A robot arm stands on a steel pedestal. This part joins the arm's foot to the pedestal's column. Positions are from the centre of the foot's seat, x forward and y sideways.

- The foot is 640 (x) by 780 (y). Eight M24 bolts hold it, at (±120, ±345) and (±280, ±205), and reach 33 mm below the seat.
- Two 16 mm dowels at (0, ±345) place it.
- The column below is 600 by 800 outside, with 10 mm walls, and is welded on.
- The seat must be flat after that welding.
- The foot tilts with up to 22 kN m; a crash twists it with 35 kN m.
- The pedestal, about 450 kg, is lifted from above, without the arm, at four points outside the foot.
- A fitter must be able to reach into the column from above.
- 300 a year.

Tilt straight ahead gives the worst bolt 22,000 × 0.28 / 0.371 = 17 kN, and on a diagonal 18 kN, which is little for an M24. The thread needs depth, though, so I cut the part from 45 mm S235 plate. That leaves 39.5 mm for thread after facing, and the steel welds readily to the column.

Four of the threads stop inside the plate. Those at x = ±280 reach out to 292, and the column's wall begins at 290, so a tap run through after welding would cut 2 mm into the wall. So these four are drilled 36 mm deep at full diameter, where only the drill's point, which isn't drawn, breaks through, 5 mm clear of the wall, and thread-milled 35 deep, which still takes the bolts' 33.

The plate is 730 by 940 with 120 mm corners. It overhangs the column by 65 to 70 mm, which leaves room for an outside weld. A 400 mm hole in the middle lets an arm through.

Welding pulls the plate out of flat, so a band 800 wide is faced 5.5 deep afterwards, and the threads and dowel holes are placed on it. The unfaced strips at both ends carry four M12 threads for lifting eyes at (±220, ±435), 45 mm outside the foot's edge. The strips stand 5.5 above the seat, 10 mm clear of the foot. The top edge is chamfered 6.5, so that 1 mm remains where the facing runs off the plate.

The facing needs that depth. Rolled plate can come 3 mm out of flat over a metre, and the weld adds to that, so at 0.5 deep the cutter would miss the low spots and the seat would not be flat. The 5.5 leaves 2.5 for what the weld adds.

The part in FreeCAD (millimetres):

```python
"""Pedestal top."""

import FreeCAD as App
import Part
from FreeCAD import Vector


def corners(width, height):
    return [(i * width / 2, k * height / 2) for i in (1, -1) for k in (1, -1)]


TOP_PLATE = (730, 940, 120, 45)  # depth, width, corner, thickness
TOP_SEAT, LIFTING_EYES = (800, 5.5), corners(440, 870)  # width and depth of the seat that is faced after welding
HAND_HOLE = 400
PLATE_EDGE = 1  # chamfer on the plates' cut edges
FOOT_BOLTS = corners(240, 690) + corners(560, 410)
FOOT_DOWELS, FOOT_DOWEL = [(0, 345), (0, -345)], 16


def drill(shape, points, diameter, depth, z=0):
    """Cut holes that go down to a depth below the face at height z."""
    for x, y in points:
        shape = shape.cut(Part.makeCylinder(diameter / 2, depth + 4, Vector(x, y, z - depth)))
    return shape


def edges_at(shape, z):
    return [e for e in shape.Edges if abs(e.BoundBox.ZMin - z) < 0.01 and abs(e.BoundBox.ZMax - z) < 0.01]


depth, width, corner, thickness = TOP_PLATE
seat_width, seat_depth = TOP_SEAT
bottom = seat_depth - thickness

top = Part.makeBox(depth, width, thickness, Vector(-depth / 2, -width / 2, bottom))
top = top.makeFillet(corner, [e for e in top.Edges if e.BoundBox.ZLength > thickness / 2])
top = top.cut(Part.makeCylinder(HAND_HOLE / 2, thickness + 2, Vector(0, 0, bottom - 1)))
top = top.makeChamfer(PLATE_EDGE, edges_at(top, bottom))
top = top.makeChamfer(PLATE_EDGE + seat_depth, edges_at(top, seat_depth))
top = top.cut(Part.makeBox(depth + 2, seat_width, seat_depth + 1, Vector(-depth / 2 - 1, -seat_width / 2, 0)))

# M24 through
top = drill(top, FOOT_BOLTS[:4], 24, thickness)
# M24 over the column's wall: drilled short, to stay clear of it, and thread-milled
top = drill(top, FOOT_BOLTS[4:], 21, 36)
top = drill(top, FOOT_BOLTS[4:], 24, 35)
# reamed
top = drill(top, FOOT_DOWELS, FOOT_DOWEL, 20)
# M12 through
top = drill(top, LIFTING_EYES, 12, thickness + 1, z=seat_depth)

result = top
Part.show(result)
```
